Please design the glossy orange sleeve that gives our robot's forearm its shape. It carries nothing but knocks.

All heights are below the elbow axis, on the forearm's own axis. The sleeve goes over a black tube 57 mm across, which ends at 98 mm. The tube has two 3.4 mm holes at 91 mm, 35° to either side of the back, and behind them the wrist's end cap offers solid plastic to screw into. The sleeve must go on from the wrist end, before the hand's cap is fitted.

The elbow bends to 90° while the arm turns up to 90° either way. In that position the upper arm's cover reaches 37.7 mm from the elbow axis, so stay further down than that. Use is indoors; 60 a year, the same for both arms.

The elbow sets the upper edge: it lies 40 mm below the axis, which leaves 2.3 mm to the upper arm at full bend. The lower edge ends level with the tube, at 98 mm.

Between them the outside swells from 60.8 mm across to 69.4 mm and back to 61.4 mm, with a panel raised 0.7 mm on each flank. The sleeve touches the tube only at its ends, over 4 mm at the top and 13 mm at the bottom, with 0.2 mm of play all round. In between it is hollowed to a wall of about 2 mm, which saves weight at the end of the arm.

Two screws at the back pass through sleeve and tube into the wrist cap, so the same pair holds all three. Their heads sit in shallow counterbores.

It is printed in PLA, which sands and paints well, and stands upright on its lower rim.

CAD program (build123d, mm):

```python
"""Forearm cover."""

from build123d import *

Y = Vector(0, 1, 0)
FAR = 250
SKIN, WALL = 2, 3
CLEAR = 3.4
HEAD_ROOM = 6.6
FOREARM_BARREL, FOREARM_R, FOREARM_SCREW_Z = ((30.4, -40), (32.8, -52), (34.7, -71), (33.8, -86), (30.7, -98)), 28.5, -91
FOREARM_PANEL = ((19, -46), (19, -62), (24, -66), (24, -82), (45, -82), (45, -46))
PANEL_H, COVER_PLAY, COVER_SCREW_ANGLES = 0.7, 0.2, (-35, 35)


def spot(at, out):
    """A place whose z points out of the work, as a screw's does."""
    return Location(Plane(at, z_dir=out))


def boss(places, d, bottom, top, mode=Mode.ADD):
    with Locations(*places), Locations((0, 0, (top + bottom) / 2)):
        Cylinder(d / 2, top - bottom, mode=mode)


def hole(places, d, bottom, top):
    boss(places, d, bottom, top, Mode.SUBTRACT)


def screw_seats(places, grip, room=0, d=CLEAR, head=HEAD_ROOM):
    """Clearance holes under the heads, and counterbores over them."""
    hole(places, d, -grip - 0.2, 0.2)
    if room:
        hole(places, head, 0, room)


def prism(plane, outline, low, high, corner=0):
    """A polygon on a plane, drawn out between two offsets."""
    face = Face(Wire.make_polygon(outline))
    face = face.fillet_2d(corner, face.vertices()) if corner else face
    return Solid.extrude(plane.offset(low) * face, plane.z_dir * (high - low))


def turned(*runs):
    """A body of revolution about z. Each run is a point (radius, height), or a row of points for a smooth curve."""
    runs = [[Vector(r, 0, z) for r, z in (run if isinstance(run[0], (tuple, list)) else [run])] for run in runs]
    curves = [Edge.make_spline(run) for run in runs if len(run) > 1]
    lines = [Edge.make_line(a[-1], b[0]) for a, b in zip(runs, runs[1:] + runs[:1])]
    return Solid.revolve(Face(Wire(curves + lines)), 360, Axis.Z).rotate(Axis.Z, 90)


def grown(profile, by):
    return [(r + by, z) for r, z in profile]


def cover_spots(radius, z):
    """Two screws at the back of a limb cover"""
    return [Rot(0, 0, angle) * spot((0, radius, z), Y) for angle in COVER_SCREW_ANGLES]


def side_panels(barrel, panel, sides=(1, -1)):
    """Slightly raised panels with a stepped edge on the flanks of a barrel."""
    shell = turned((20, barrel[0][1]), grown(barrel, PANEL_H), (20, barrel[-1][1]))
    add([shell & prism(Plane.XZ, [(k * x, z) for x, z in panel], -FAR, FAR, 1.5) for k in sides])


FOREARM_SPOTS = cover_spots(FOREARM_R + 3.3, FOREARM_SCREW_Z)
FOREARM_END = FOREARM_BARREL[-1][1]

top, bore = FOREARM_BARREL[0][1], FOREARM_R + COVER_PLAY
with BuildPart() as cover:
    add(turned((0, top), FOREARM_BARREL, (0, FOREARM_END)))
    side_panels(FOREARM_BARREL, FOREARM_PANEL)
    add(turned((0, 0), (bore, 0), (bore, top - 4), grown([(32.1, -48), FOREARM_BARREL[2], (34.4, -80)], -SKIN),
               (bore, FOREARM_SCREW_Z + 6), (bore, -FAR), (0, -FAR)), mode=Mode.SUBTRACT)
    screw_seats(FOREARM_SPOTS, 3.5, WALL)

result = cover.part
```
